Please design the nut that clamps a ball valve into a pump head at 1,200 bar. The valve is a round stem with a tube leaving its side, so the stem must stay still while the nut is tightened.

Heights are from the floor of the port:
- The port is threaded M12 × 1 from 1.6 to 10 mm, where the head's flat face begins.
- The stem is 9 mm in diameter. It has a 10.8 mm collar whose upper face is at 3 mm.
- The side tube's connector starts at 20 mm. It plugs into a 5 mm eye drilled across the stem at 23 mm, and can be taken out. It seals on a loose gold washer, put in through the stem's open end, whose top is at 21 mm.
- The head and the stem are of 316 stainless steel.

The valve seals on a face 5.5 mm in diameter at the port's floor. Service engineers use a 14 mm wrench set to 10 N·m, and change valves many times in a pump's life. Solvent may drip on the nut. Two per pump make 4,000 a year.

A loose nut that pushes on the collar can turn while the stem is held still. I turn it from cold-drawn 316, for its strength and because solvent drips on it, with a 14 mm hexagon.

The bore is 9.1 mm, so it slides over the stem and bears on the collar. The thread runs from 3.6 to 9 mm. The hexagon starts at 11 mm, 1 mm clear of the head, so all the force goes to the seal. It ends at 18 mm, below the connector.

At 10 N·m the nut presses with about 10 / (0.2 × 0.012) = 4.2 kN, against 2.9 kN from the liquid. On the 27 mm² face at the collar that is 157 MPa. The thinnest wall, 0.75 mm at the thread relief, carries only the wrench's torque, at about 94 MPa in shear.

The stem doesn't stay still by itself. At a friction coefficient of 0.15 the nut drags the collar round with 0.15 × 4.2 kN × 5 mm = 3.1 N·m, while the port's floor, at a mean radius of 1.9 mm, resists with only 1.2 N·m. So tighten the nut before the gold washer and the connector go in, with a 4.8 mm rod through the eye, where it would scar the washer: the missing 1.9 N·m takes 19 N by hand, 100 mm from the stem.

I have the nut plated with 5 µm of silver all over. A bare one won't stand many valve changes, because 316 galls on 316, both in the thread and on the collar. Without silver, the factor 0.2 can also rise to 0.3, which leaves 2.8 kN, less than the liquid's push. The thread is cut to 6g before plating, which has room for it: the silver adds 4 × 5 = 20 µm to the pitch diameter, and 6g leaves at least 26 µm. A nut whose silver has worn through is replaced.

The part in CadQuery (millimetres):

```python
"""Check valve nut."""

from math import cos, radians
import cadquery as cq

COLLAR_Z = 3
STEM_D = 9


def hexagon_head(d, neck, flats, top):
    """The end of a thread, its relief and the hexagon."""
    corners = round(flats * 1.16, 1)
    return [(d, neck - 2), (d - 1.4, neck - 2), (d - 1.4, neck), (flats, neck), (corners, neck + 0.7), (corners, top - 0.7), (flats, top)]


# Plated with 0.005 of silver all over; the M12 x 1 thread is cut to 6g before that
VALVE_NUT = [(10.8, COLLAR_Z), (12, COLLAR_Z + 0.6), *hexagon_head(12, 11, 14, 18)]  # it bears on the collar: the stem is held with its eye toward the tube
flats = 14

hexagon = (
    cq.Workplane("XY", origin=(0, 0, COLLAR_Z))
    .polygon(6, flats / cos(radians(30)))
    .extrude(18 - COLLAR_Z)
)

result = (
    cq.Workplane("XZ")
    .polyline([(0, COLLAR_Z), *[(d / 2, z) for d, z in VALVE_NUT], (0, 18)])
    .close()
    .revolve(360, (0, 0), (0, 1))
    .intersect(hexagon)
    .faces(">Z")
    .workplane(origin=(0, 0, 18))
    .hole(STEM_D + 0.1)
)
```
